- One strip of a chair's slatted seat, at the place where the seat narrows toward the front.
- Datum: the seat pivot axis, on the seat's centre line; x forward.
- Supports: two side rails, inner faces 272 mm apart. Their outer faces follow an arc of 263 mm radius, which starts tangent to the straight front part at x = −12, 163 mm from centre, and widens rearward. The slat's ends should follow them.
- Neighbouring slats: one ends at x = −102.6, the next starts at x = −57. Damp must not jam them together.
- Fixing points in the rails: x = −79.8, 147 mm either side of centre, for 4 mm countersunk screws with 8 mm heads, sunk 2 mm. The slat is also glued.
- Load: 1,000 N from a knee at mid-span.
- 20,000 a year.

The rails' arc gives the ends their shape: the slat is 358 mm long at its rear edge and 334 mm at its front edge. Cutting both ends to the arc leaves no step against the rails.

It is 44.4 mm wide, which keeps a 0.6 mm gap to each neighbour. The wood can swell by 1.4% before the slats touch.

In 9 mm oak, with both ends held by glue and screws, a knee gives 1,000 × 272 / 8 / 599 mm³ = 57 MPa, against about 95 at break.

The slat is cut from planed strip and its curved ends are routed. Only the top edges of the ends are rounded, to 1.5 mm; the long edges stay square. The 4.2 mm screw holes lie about 25 mm from the ends, and their countersinks start 1.2 mm down to sink the heads.

CAD program (FreeCAD, mm):

```python
"""Taper slat. Origin mid-slat on the top face, 79.8 mm behind the seat pivot axis and 20 mm above it; x forward, z up."""

import math

import FreeCAD as App
import Part
from FreeCAD import Vector

WIDTH = 430
LEG_T = 22
SEAT_REAR, SEAT_FRONT = -274, 74
SWEEP_FROM, SWEEP_TO = -124, -12
SEAT_EDGE_R = 1.5
SLATS, SLAT_PITCH, SLAT_GAP, SLAT_T = 8, 45, 0.6, 9
CROSS_RAIL_W = 41
SCREW_Y_REAR, SCREW_Y_FRONT = 160, 147
SINK_D = 9.6
SINK_DEPTH = 2  # of the screw heads
GUIDE_PLAY = 1
WASHER_T = 1.6
WAVE_SET = 0.8
GUIDE_T = 4
SCREW_HEAD_D = 8
SCREW_HOLE = 4.2
PIVOT_GAP = WASHER_T + WAVE_SET + WASHER_T
UPRIGHT_INSIDE = WIDTH / 2 - LEG_T
LEG_OUTSIDE = UPRIGHT_INSIDE - PIVOT_GAP
LEG_INSIDE = LEG_OUTSIDE - LEG_T
SEAT_WIDE = UPRIGHT_INSIDE - GUIDE_T - GUIDE_PLAY
SEAT_NARROW = LEG_INSIDE - PIVOT_GAP
SEAMS = [SEAT_FRONT - CROSS_RAIL_W - k * SLAT_PITCH for k in reversed(range(SLATS - 1))]
SLAT_SPANS = list(zip([SEAT_REAR, *SEAMS], [*(x - SLAT_GAP for x in SEAMS), SEAT_FRONT]))
SLAT_X = [(rear + front) / 2 for rear, front in SLAT_SPANS]
SLAT_W = [front - rear for rear, front in SLAT_SPANS]
SCREW_Y = [SCREW_Y_REAR if x < SWEEP_FROM else SCREW_Y_FRONT for x in SLAT_X]
SLAT_SCREWS = [(-y, y) for y in SCREW_Y[:-1]] + [(-SCREW_Y_FRONT, 0, SCREW_Y_FRONT)]
COUNTERBORE = SINK_DEPTH - (SINK_D - SCREW_HEAD_D) / 2

k = 4
edge_r = SEAT_EDGE_R
screws = [Vector(0, y, 0) for y in SLAT_SCREWS[k]]

# The swept part of the seat, with its upper side edges rounded
half_angle = math.atan2(SEAT_WIDE - SEAT_NARROW, SWEEP_TO - SWEEP_FROM)
sweep_r = (SWEEP_TO - SWEEP_FROM) / math.sin(2 * half_angle)
left = [
    Vector(SWEEP_TO, SEAT_NARROW, 0),
    Vector(
        SWEEP_TO - sweep_r * math.sin(half_angle),
        SEAT_NARROW + sweep_r * (1 - math.cos(half_angle)),
        0,
    ),
    Vector(SWEEP_FROM, SEAT_WIDE, 0),
]
right = [Vector(p.x, -p.y, 0) for p in left]
outline = Part.Wire([
    Part.Arc(left[0], left[1], left[2]).toShape(),
    Part.LineSegment(left[2], right[2]).toShape(),
    Part.Arc(right[2], right[1], right[0]).toShape(),
    Part.LineSegment(right[0], left[0]).toShape(),
])
strip = Part.Face(outline).extrude(Vector(0, 0, -SLAT_T))
side_edges = [
    e for e in strip.Edges
    if isinstance(e.Curve, Part.Circle) and e.BoundBox.ZMin > -SLAT_T / 2
]
strip = strip.makeFillet(edge_r, side_edges)
strip.translate(Vector(-SLAT_X[k], 0, 0))

# One slat of it, with sunk screw holes
result = strip.common(
    Part.makeBox(SLAT_W[k], WIDTH, 3 * SLAT_T, Vector(-SLAT_W[k] / 2, -WIDTH / 2, -2 * SLAT_T))
)
cone_h = (SINK_D - SCREW_HOLE) / 2
for p in screws:
    bore = Part.makeCylinder(SINK_D / 2, COUNTERBORE, p - Vector(0, 0, COUNTERBORE))
    sink = Part.makeCone(SCREW_HOLE / 2, SINK_D / 2, cone_h, p - Vector(0, 0, COUNTERBORE + cone_h))
    hole = Part.makeCylinder(SCREW_HOLE / 2, SLAT_T, p - Vector(0, 0, SLAT_T))
    result = result.cut(bore).cut(sink).cut(hole)

Part.show(result)
```
